A piston is wanted for a double-acting air cylinder of 63 mm bore, 20,000 a year. It stops metal to metal at both ends.

- The rear wall and the front collar's face are 40 mm apart; the stroke is 20 mm, +1/0.
- From the rear wall, the bore is relieved to 64.3 mm and reaches 63 mm only at 5.8 mm. A 4 mm air drilling centred at 3 mm must never be covered.
- The rod has a 20 mm shoulder, then a pilot 13.95 × 4.2 mm with an O-ring, then a 2 mm undercut and an M12 × 1.25 stud ending 18.7 mm from the shoulder.
- It carries a seal 63 × 55 × 2.7 mm, a split wear ring 60 mm inside by 4.8 mm wide, and a split magnet 60 × 54 × 3 mm.
- The wear ring should sit as far from the front as it can.
- End blows reach 11.7 kN, air 1.0 MPa.

The piston is turned from 6061 bar, with grooves, pilot seat and thread cut in one chucking. At 19.7 mm long it leaves 20.3 mm of stroke.

The tail is stepped to 60 mm so that air from the rear drilling gets round it, and the magnet's groove starts there. The wear ring's groove starts at 6.5 mm, just past the relief; the seal goes ahead of it at 13 mm.

Each end has a raised ring, 47 mm in mean diameter and 0.5 mm high, which keeps the blow away from the middle of wall and collar. Two 5 mm holes break each ring. Without them the rear ring could shut air off from all but the outer 37% of the face at the start. They also take a pin spanner for tightening.

The rod's stud engages 12.5 mm, about one diameter, and ends flush with the rear face, below the stop ring.

The model, in CadQuery:

```python
"""Piston."""

import math
import cadquery as cq

BORE = 63
EDGE = 0.3
SEAL_LEAD, SHORT_LEAD = 20, 30                  # degrees: the first wherever a seal is pushed in, the second on the piston's tail
PISTON_L = 19.7
PISTON_D, PISTON_TAIL_D, PISTON_TAIL_L = 62.2, 60, 3.5
STOP_D, STOP_W, STOP_H = 47, 3, 0.5             # ring lands that meet rear wall and collar near their rims; mean diameter
SPANNER_D, SPANNER_DEPTH = 5, 4                 # two holes in each land take a pin spanner and let the air across it
MAGNET_GROOVE = (2, 3.15, 54)
WEAR_GROOVE = (6.5, 5, 60)                      # behind the seal, as far from the front as the relief at the rear drilling allows
SEAL_GROOVE = (13, 3.15, 55)
PILOT_D = 14
PILOT_L = 4.2
STUD_D = 12
PILOT_SEAT_L, PILOT_LEAD_L = PILOT_L + 0.5, 0.9


def slope(degrees):
    return math.tan(math.radians(degrees))


def band(inner, outer, start, width):
    """A plain ring or groove."""
    return cq.Workplane("XY", origin=(0, 0, start)).circle(outer / 2).circle(inner / 2).extrude(width)


def piston_outside():
    """(diameter, z) corners from the rear land to the front land, without the grooves."""
    land, front = STOP_D + STOP_W, PISTON_L - STOP_H
    return [(land, 0), (land + 2 * STOP_H, STOP_H), (PISTON_TAIL_D - 2 * EDGE, STOP_H), (PISTON_TAIL_D, STOP_H + EDGE),
            (PISTON_TAIL_D, PISTON_TAIL_L), (PISTON_D, PISTON_TAIL_L + (PISTON_D - PISTON_TAIL_D) / 2 / slope(SHORT_LEAD)),
            (PISTON_D, front - EDGE / slope(SEAL_LEAD)), (PISTON_D - 2 * EDGE, front), (land + 2 * STOP_H, front), (land, PISTON_L)]


def piston_inside():
    """(diameter, z) corners from the front land to the rear land: the face for the rod's shoulder, the pilot's seat, the thread, the rear face."""
    land, front = STOP_D - STOP_W, PISTON_L - STOP_H
    seat = front - PILOT_SEAT_L
    return [(land, PISTON_L), (land - 2 * STOP_H, front), (PILOT_D + 2 * PILOT_LEAD_L * slope(SEAL_LEAD), front), (PILOT_D, front - PILOT_LEAD_L),
            (PILOT_D, seat), (STUD_D, seat), (STUD_D, STOP_H), (land - 2 * STOP_H, STOP_H), (land, 0)]


piston = (
    cq.Workplane("XZ")
    .polyline([(d / 2, z) for d, z in piston_outside() + piston_inside()])
    .close()
    .revolve(360, (0, 0, 0), (0, 1, 0))
)
for start, width, bottom in (MAGNET_GROOVE, SEAL_GROOVE, WEAR_GROOVE):
    piston = piston.cut(band(bottom, BORE, start, width))
for z in (0, PISTON_L - SPANNER_DEPTH):
    piston = piston.cut(
        cq.Workplane("XY", origin=(0, 0, z))
        .pushPoints([(-STOP_D / 2, 0), (STOP_D / 2, 0)])
        .circle(SPANNER_D / 2)
        .extrude(SPANNER_DEPTH)
    )

result = piston
```
